The rear crossbeam of a tracked base joins only the inner wall of each side frame. This part has to carry the beam's load on to the outer wall.

Heights are from the floor, lengths rearward from the beam's front face:
- Crossbeam: 100 mm square tube with 8 mm walls, from 176 to 276 high.
- Side frame: inner faces 140 apart, underside of the top at 272, top face at 280, inside corners of radius 10. The middle of the top gets a notch 30.4 wide, its length cut to suit this part.
- Roller below: 130 diameter, axis at 66 and 111 high. It must turn freely with mud on it.
- Load: a crest lifts with 11.8 kN at the track's middle, 78 outboard of the beam's end. Steering adds 8.3 kN sideways at the floor, 226 below the beam's axis. Together that is up to 2.8 kN m at the beam's joint.
- The part also sets the distance between the walls while they are joined.

We need 400 a year.

The moment reaches the frame as a push and a pull of about 30 kN, 92 mm apart. The frame's top can take the upper one, but a thin wall alone would flex under the lower. A flat plate directly behind the beam's front wall carries that wall's share across to the outer wall.

I make it 8 mm thick, like the beam's wall, so that the two lie in one line. It is S355, cut by laser with no further work.

Its width of 140 mm spaces the walls. A 30 mm tenon fits the notch and sets its place along the frame. The upper corners are cut off by 10 mm to clear the bends.

The foot lies 160 mm above the floor. That is 16 mm below the beam, so the lower force enters solid plate, and it leaves about 11 mm to the roller.

CAD program (FreeCAD, mm):

```python
"""Channel rib. Carries the rear crossbeam's front wall through to the outer wall."""

import FreeCAD as App
import Part
from FreeCAD import Vector

WALL, BEND_R = 8, 10
CHANNEL_W = 156
CHANNEL_TOP = 280
INSIDE_U = CHANNEL_W / 2 - WALL
CHANNEL_RIB_FOOT = 160
TENON_W = 30
SPRING_Z = 214


def diaphragm(foot):
    """A plate across the channel, with y = 0 at 214 above the floor, on the axis of the side frame's recoil spring; a tenon in the top locates it."""
    bottom = foot - SPRING_Z
    tenon_top = CHANNEL_TOP - SPRING_Z
    top = tenon_top - WALL
    right = [
        (INSIDE_U, bottom),
        (INSIDE_U, top - BEND_R),
        (INSIDE_U - BEND_R, top),
        (TENON_W / 2, top),
        (TENON_W / 2, tenon_top),
    ]
    left = [(-x, y) for x, y in reversed(right)]
    points = [Vector(x, y, 0) for x, y in right + left]
    return Part.Face(Part.makePolygon(points + points[:1]))


outline = diaphragm(CHANNEL_RIB_FOOT)
rib = outline.translated(Vector(0, 0, -WALL / 2)).extrude(Vector(0, 0, WALL))

result = rib
Part.show(result)
```
